- The stator of a motor's resolver must be turned by hand to its electrical zero and then held there for good. This part holds it.
- Datum: the resolver's rear face, z = 0, rearward positive, on the shaft axis.
- Resolver stator: 36.83 mm outside, 21.7 mm inside, sitting in a round seat at its front end. Its leads leave sideways at 60°.
- Three M3 threads on a 44 mm circle at 0°, 120° and 240°, beginning at z = −14.1.
- A shaft nut, 18.5 mm over its corners, turns in the middle from z = 0 to 5.
- Free room: 72 mm across, back to z = 12.
- Load: vibration and the resolver's slight drag only.
- 3,000 a year; no tool of its own can be paid for.

A ring that presses on the end face holds the stator at any angle. With the screws slack the resolver turns under it; with them tight it is fixed, and no slots are needed.

The 30 mm bore gives a contact band (36.83 − 30) / 2 = 3.4 mm wide on the resolver's rim, and clears the turning nut by more than 5 mm. The ring is 42 mm across. Ears of 5 mm radius carry the 3.4 mm holes, so long M3 screws pass outside the resolver down to their threads. The leads come out midway between two ears.

The screws sit only 3.6 mm outside the resolver's rim, which a flat ring 3.42 mm thick bridges without dishing. S355 sheet is laser-cut, holes included, and zinc plated. There is room behind for ordinary screw heads, so nothing is countersunk.

CAD program (build123d, mm):

```python
"""Resolver clamp."""

import math
from build123d import *

KEEPER_T = 3.42
CLAMP_CIRCLE = 44
CLAMP_SCREWS = 3
CLAMP_T, CLAMP_OD, CLAMP_ID, CLAMP_EAR_R = KEEPER_T, 42, 30, 5
SMALL_HOLE_D = 3.4


def polar(radius, degrees):
    return radius * math.cos(math.radians(degrees)), radius * math.sin(math.radians(degrees))


CLAMP_HOLES = [polar(CLAMP_CIRCLE / 2, 360 / CLAMP_SCREWS * k) for k in range(CLAMP_SCREWS)]


def eared_ring(outer, inner, ears, ear_r):
    with BuildSketch() as flat:
        Circle(outer / 2)
        with Locations(*ears):
            Circle(ear_r)
        fillet([v for v in flat.vertices() if abs(math.hypot(v.X, v.Y) - outer / 2) < 0.01 and abs(v.Y) > 0.01], 3)
        Circle(inner / 2, mode=Mode.SUBTRACT)
    return flat.face()


with BuildPart() as clamp:
    extrude(eared_ring(CLAMP_OD, CLAMP_ID, CLAMP_HOLES, CLAMP_EAR_R), CLAMP_T)
    with Locations(*CLAMP_HOLES):
        Hole(SMALL_HOLE_D / 2)

result = clamp.part
```
